Weight from an oven's two side walls, 230 mm either side of centre, must reach the rear feet, whose M6 studs rise through a 1.2 mm floor at ±205 mm; on an uneven bench two diagonal feet carry everything, up to 103 kg with samples, 505 N each. Measured from the line between these feet and from the floor's top face, the heated chamber's leg, 330 mm wide, stands on this part from 89 to 109 mm forward, with M4 screws at ±150 mm, 99 mm forward, into nuts under the floor. Floor insulation ending 109 mm forward and side insulation rest on it 12 mm up, a 56 mm rear slab stands on it from 45 mm forward to 11 mm behind, and the floor's upturned lips leave 455 mm of width and 22 mm behind the feet; 400 a year are needed.

A foot pushes up 25 mm inside the wall that loads it, so this part bends there. I make it a channel of 2 mm DC01 steel, laser-cut, folded, spot-welded to the floor and coated with the cabinet.

At the foot's hole the section modulus is about 160 mm³, so the stress is 505 × 25 / 160 = 79 MPa. A flat 2 mm strip of the same width has about 81 mm³ and would see twice that stress.

The channel is 130 mm wide, which puts the leg, the rear slab and both feet on one web. Its flanges are 12 mm high: the front one carries the floor insulation at its level, and the rear one stands just behind the slab.

M6 clinch nuts in the web take the feet. The leg's screws pass through 5.5 mm holes, 0.75 mm clear all round, so the welded channel need not line up exactly with the nuts below.

The part in OpenSCAD (millimetres):

```openscad
// Rear bearer. y runs rearward from the cabinet's front, so the line between
// the rear feet is at y = 545; z = 0 is the floor's top face.

$fn = 96;
eps = 0.01;

WIDTH = 460;
DEPTH = 570;
LIP = 20;
HALF = WIDTH / 2;
FEET = [for (y = [25, DEPTH - 25], x = [25 - HALF, HALF - 25]) [x, y]];
CLEAR_M4 = 4.5;
CLINCH_M6 = 8.7;
BEARER_T = 2;
BEARER_H = 12;
REAR_BEARER = [430, 560];
RIM_Y = -10;
CHAMBER_L = 440;
END_T = 6;
END_Y = RIM_Y + CHAMBER_L + END_T;
LEG_SCREW_XS = [-150, 150];
LEG_SCREWS = [for (x = LEG_SCREW_XS) [x, END_Y + LIP / 2]];


// Rectangle from corner low to corner high, with its two lower corners rounded
module trough(low, high, r) {
    hull() {
        for (x = [low[0] + r, high[0] - r])
            translate([x, low[1] + r]) circle(r);
        translate([low[0], low[1] + r])
            square([high[0] - low[0], high[1] - low[1] - r]);
    }
}


module holes(places, d) {
    for (p = places)
        translate([p[0], p[1], -eps])
            cylinder(d = d, h = BEARER_T + 2 * eps);
}


// A channel across the floor, which leads the weight from the sides into two feet
module bearer(front, rear) {
    difference() {
        translate([4 - HALF, 0, 0])
            rotate([90, 0, 90])
                linear_extrude(2 * (HALF - 4))
                    difference() {
                        trough([front, 0], [rear, BEARER_H], 2 * BEARER_T);
                        trough([front + BEARER_T, BEARER_T], [rear - BEARER_T, BEARER_H + eps], BEARER_T);
                    }
        holes([for (p = FEET) if (front < p[1] && p[1] < rear) p], CLINCH_M6);
    }
}


difference() {
    bearer(REAR_BEARER[0], REAR_BEARER[1]);
    holes(LEG_SCREWS, CLEAR_M4 + 1);
}
```
